- Job: the front and middle pairs of long black legs on a vibrating toy beetle. They are for show: they may quiver, but carry nothing and stay off the ground.
- Zero point: the nose, at the seam between the body halves. y runs tailward, z up, in mm.
- Each flank has two round-bottomed notches, 1.55 wide and centred at z 0.2: at (±10.1, 11.7) for the front leg and (±12.2, 16.3) for the middle one. Between them stands a tab of the body wall. The notches join behind it, at x ±8.6.
- A 2 mm peg stands at (0, 13.9). Round it lies a soft web, 1 thick and out to x ±7.4 here, with its top at z −0.3. It also lies under (±6.1, 15.9).
- The upper body half comes down to z 0.5 over the peg (3.8 across) and at (±6.1, 15.9) (1.6 across).
- Room: 45 wide over the legs, up to 10 ahead of the nose.
- Children will bend and pull the legs. 200,000 a year, laid in by hand.

Legs that children bend should give, not snap or prick, so the part is injection moulded in black TPE.

Four loose legs would be slow to lay in. On each side, the front and middle leg are a single rod that loops behind the wall's tab, which also stops it from being pulled out. A bridge 1 mm thick joins the two sides, so one piece drops over the peg through a 2.2 mm hole.

The bridge fills z −0.3 to 0.7. The upper half stops at 0.5, which squeezes it and the web below by 0.2 mm together. Two small ears fill the space under the outer clamping points.

The rods are 1.45 mm thick in the notches, leaving 0.05 mm all round. They taper to 0.45 mm at the front tips and 0.7 mm at the middle ones. Every centre line lies at z 0.2, so the tool parts flat through the legs and needs no slides. The legs span less than 38 mm.

The part in CadQuery (millimetres):

```python
"""Fore legs."""

import math
import cadquery as cq

STANCE = 5.5  # the seam rises toward the tail, degrees
FORE_Z = 0.2
FORE_LEG = [(11, -6.9, 0.45), (12.2, -3.4, 0.75), (12.9, 0.2, 1.05), (13, 3.2, 1.2), (12.6, 6.5, 1.35), (11.5, 9.6, 1.4),
            (10.1, 11.7, 1.45), (8.9, 13, 1.45), (8.6, 14.2, 1.45), (9.4, 15.3, 1.45), (10.8, 15.8, 1.45), (12.4, 16.4, 1.45),
            (14.4, 18.2, 1.45), (16.2, 22, 1.45), (17.6, 26.6, 1.3), (18.2, 31, 1.05), (18.3, 37.5, 0.7)]
FEET, FOOT_X, FOOT_PITCH, FIRST_FOOT_Y = 5, 6.1, 6, 12
FOOT_BEND_R = 13
FOOT_LEAN = 36
WEB = 1
BRIDGE_WIDTH, EYE_OUTER = 3.6, 4.8  # EYE_OUTER: the ring round the peg's hole
GATE_PIP = (3.4, 1.2, 0.4)  # on the bridge: x, diameter, height
PEG_D = 2
PEG_PLAY = 0.1
FRONT_PEG = (0, 13.9)
REST_SPAN = 2.2
BRIDGE_TOP = FORE_Z + WEB / 2
FOOT_YS = [FIRST_FOOT_Y + k * FOOT_PITCH for k in range(FEET)]
FOOT_ARC = FOOT_LEAN - STANCE
FOOT_SWEEP = FOOT_BEND_R * (1 - math.cos(math.radians(FOOT_ARC)))
REST_YS = [y + (FOOT_PITCH + FOOT_SWEEP) / 2 for y in FOOT_YS[:-1]]
PRESSER_Y = REST_YS[0]  # the upper half's clamping point that bears on this part, at y 15.9


def faired(knots, values):
    """A batten through the values: gives the value at any place between the knots."""
    steps = [b - a for a, b in zip(knots, knots[1:])]
    slopes = [(b - a) / step for a, b, step in zip(values, values[1:], steps)]
    bends = [0] * len(knots)
    for _ in range(40):
        for i in range(1, len(knots) - 1):
            bends[i] = (3 * (slopes[i] - slopes[i - 1]) - (steps[i - 1] * bends[i - 1] + steps[i] * bends[i + 1]) / 2) / (steps[i - 1] + steps[i])

    def value(place):
        i = min(max(sum(knot <= place for knot in knots) - 1, 0), len(steps) - 1)
        run = place - knots[i]
        return values[i] + run * (slopes[i] - (steps[i] - run) * (bends[i] * (2 - run / steps[i]) + bends[i + 1] * (1 + run / steps[i])) / 6)

    return value


def rod(rows, height):
    """A round, tapering leg through its rows, with rounded ends. height: z of the leg."""
    runs = [0]
    for a, b in zip(rows, rows[1:]):
        runs.append(runs[-1] + math.dist(a[:2], b[:2]))
    x, y, d = (faired(runs, [row[k] for row in rows]) for k in range(3))
    centre = lambda run: cq.Vector(x(run), y(run), height)
    count = round(runs[-1] / 0.9)
    rings = []
    for k in range(count + 1):
        run = runs[-1] * k / count
        ahead = (centre(run + 0.01) - centre(run - 0.01)).normalized()
        plane = cq.Plane(origin=centre(run), xDir=(0, 0, 1), normal=ahead)
        rings.append((plane.location, d(run) / 2))

    origin, axis = cq.Vector(0, 0, 0), cq.Vector(0, 0, 1)
    leg = cq.Workplane(obj=cq.Solid.makeLoft(
        [cq.Wire.makeCircle(radius, origin, axis).moved(place) for place, radius in rings]
    ))
    for (place, radius), (low, high) in ((rings[0], (-90, 0)), (rings[-1], (0, 90))):
        tip = cq.Solid.makeSphere(radius, origin, axis, low, high, 360).moved(place)
        leg = leg.union(cq.Workplane(obj=tip))
    return leg


def make_fore_legs():
    """The front and middle legs of both sides, on a bridge that sits on the front peg and has an ear under each front presser."""
    pair = rod(FORE_LEG, FORE_Z)
    span = 2 * min(row[0] for row in FORE_LEG)
    web = cq.Workplane("XY", origin=(0, 0, FORE_Z - WEB / 2))
    ears = [(side * FOOT_X, PRESSER_Y - WEB / 2) for side in (1, -1)]
    bridge = (
        web.pushPoints([FRONT_PEG]).slot2D(span + WEB / 2, BRIDGE_WIDTH).extrude(WEB)
        .union(web.pushPoints([FRONT_PEG]).circle(EYE_OUTER / 2).extrude(WEB))
        .cut(web.pushPoints([FRONT_PEG]).circle(PEG_D / 2 + PEG_PLAY).extrude(WEB))
        .union(web.pushPoints(ears).slot2D(WEB + REST_SPAN, REST_SPAN, 90).extrude(WEB))
    )
    pip = (
        cq.Workplane("XY", origin=(GATE_PIP[0], FRONT_PEG[1], BRIDGE_TOP))
        .circle(GATE_PIP[1] / 2)
        .extrude(GATE_PIP[2])
    )
    return bridge.union(pip).union(pair).union(pair.mirror("YZ"))


result = make_fore_legs()
```
